Two pumps draw crop spray from one tank outlet through this piece, which also lets the tank be drained. All sizes run from the point where its passages cross. The tank's neck begins 29 mm behind: a socket of 30 mm bore, 9.5 mm deep, with a filter's 0.5 mm rim at its bottom. A ring nut on the neck pulls on a 2 mm snap ring. The pumps push 29.8 mm spigots with O-rings 9 mm into its sides, whose mouths lie 30 mm left and right, and hold on with M36 × 2 ring nuts. Each pump weighs 0.2 kg, centred 75 mm out. An M28 × 2 drain cap seals 33 mm ahead. Flow is 10 L/min at 0.05 bar. Our moulds form no threads. Yearly need: 2,000.

Four openings at right angles make a cross, moulded in PP for the chemicals. Each passage is drawn by its own slide, so each widens toward its mouth. The three male threads are cut afterwards on the lathe.

The passage to the tank is 22 mm at its mouth and about 21 mm inside, so 10 L/min moves at under 0.5 m/s and the pumps' suction is barely throttled.

Toward the tank I use a 29.8 mm spigot with a groove 26.8 mm across. In the 30 mm socket that squeezes a 2 mm O-ring by a fifth. The spigot is 9 mm long, so it traps the filter's rim in the 9.5 mm socket. A second groove takes the snap ring.

The side mouths are 30 mm bores inside the M36 threads. That leaves about 1.6 mm under the thread, where a pump's weight causes 0.2 × 9.81 × 55 mm / 1,290 mm³ = 0.08 MPa.

The model, in build123d:

```python
"""Manifold. The origin is where the passages cross; z points back to the tank, x to the right and y up."""

from build123d import *

SIDES = (1, -1)
LEAD_IN = 0.8
UNION_D = 36
UNION_BORE = 30
UNION_L = 10
UNION_PLAY = 0.2
UNION_DEPTH = 9
O_RING_AT, O_RING_ROOT, O_RING_GROOVE, SNAP_WIRE, PASSAGE = 4.5, 26.8, 2.8, 2, 22
MANIFOLD_UP = 29
MANIFOLD_ARM = 30
DRAIN_D = 28
DRAIN_END = -33


def outline(points, plane=Plane.XZ, radius=0):
    """A closed polygon on a plane; with a radius its corners are rounded."""
    with BuildSketch(plane) as sketch:
        with BuildLine():
            Polyline(*points, close=True)
        make_face()
        if radius:
            fillet(sketch.vertices(), radius)
    return sketch.sketch


def circles(d, z=0, at=((0, 0),)):
    """Circles at height z."""
    with BuildSketch(Plane.XY.offset(z)) as sketch:
        with Locations(*at):
            Circle(d / 2)
    return sketch.sketch


def union_spigot():
    """(radius, depth in the socket) along a union's spigot, from behind the snap ring to its tip."""
    r, root, half = (UNION_BORE - UNION_PLAY) / 2, O_RING_ROOT / 2, O_RING_GROOVE / 2
    return [(r, -SNAP_WIRE - 0.1), (r - 0.9, -SNAP_WIRE + 0.1), (r - 0.9, -0.1), (r, 0.1), (r, O_RING_AT - half - 0.1), (root, O_RING_AT - half), (root, O_RING_AT + half),
            (r, O_RING_AT + half + 0.1), (r, UNION_DEPTH - LEAD_IN), (r - LEAD_IN, UNION_DEPTH)]


def manifold_cores():
    """The passages to the right pump, the left pump, the tank and the drain."""
    seat = MANIFOLD_ARM - UNION_DEPTH - 0.5
    with BuildPart() as arm:
        revolve(outline([(0, 0), (PASSAGE / 2 + 1.2, 0), (PASSAGE / 2 + 1.5, seat), (UNION_BORE / 2, seat), (UNION_BORE / 2 + 0.08, MANIFOLD_ARM - 0.4), (UNION_BORE / 2 + 0.3, MANIFOLD_ARM), (0, MANIFOLD_ARM)]))
    with BuildPart() as inlet:
        extrude(circles(PASSAGE, MANIFOLD_UP + UNION_DEPTH), -MANIFOLD_UP - UNION_DEPTH, taper=0.7)
    with BuildPart() as drain:
        extrude(circles(PASSAGE - 1, DRAIN_END), -DRAIN_END, taper=0.7)
    arms = [Rot(Y=90 * side) * arm.part for side in SIDES]
    return [*arms, inlet.part - arms, drain.part - arms]


thread = MANIFOLD_ARM - UNION_L - 2
with BuildPart() as part:
    arm = [(thread - 2, 15.5), (thread, UNION_D / 2), (MANIFOLD_ARM, UNION_D / 2), (MANIFOLD_ARM, 0)]
    revolve(outline([(-x, r) for x, r in reversed(arm)] + arm), Axis.X)
    spigot = [(r, MANIFOLD_UP + depth) for r, depth in union_spigot()]
    revolve(outline([(0, DRAIN_END), (DRAIN_D / 2, DRAIN_END), (DRAIN_D / 2, 0), (spigot[0][0], 1), *spigot, (0, spigot[-1][1])]))
    add(manifold_cores(), mode=Mode.SUBTRACT)

result = part.part
```
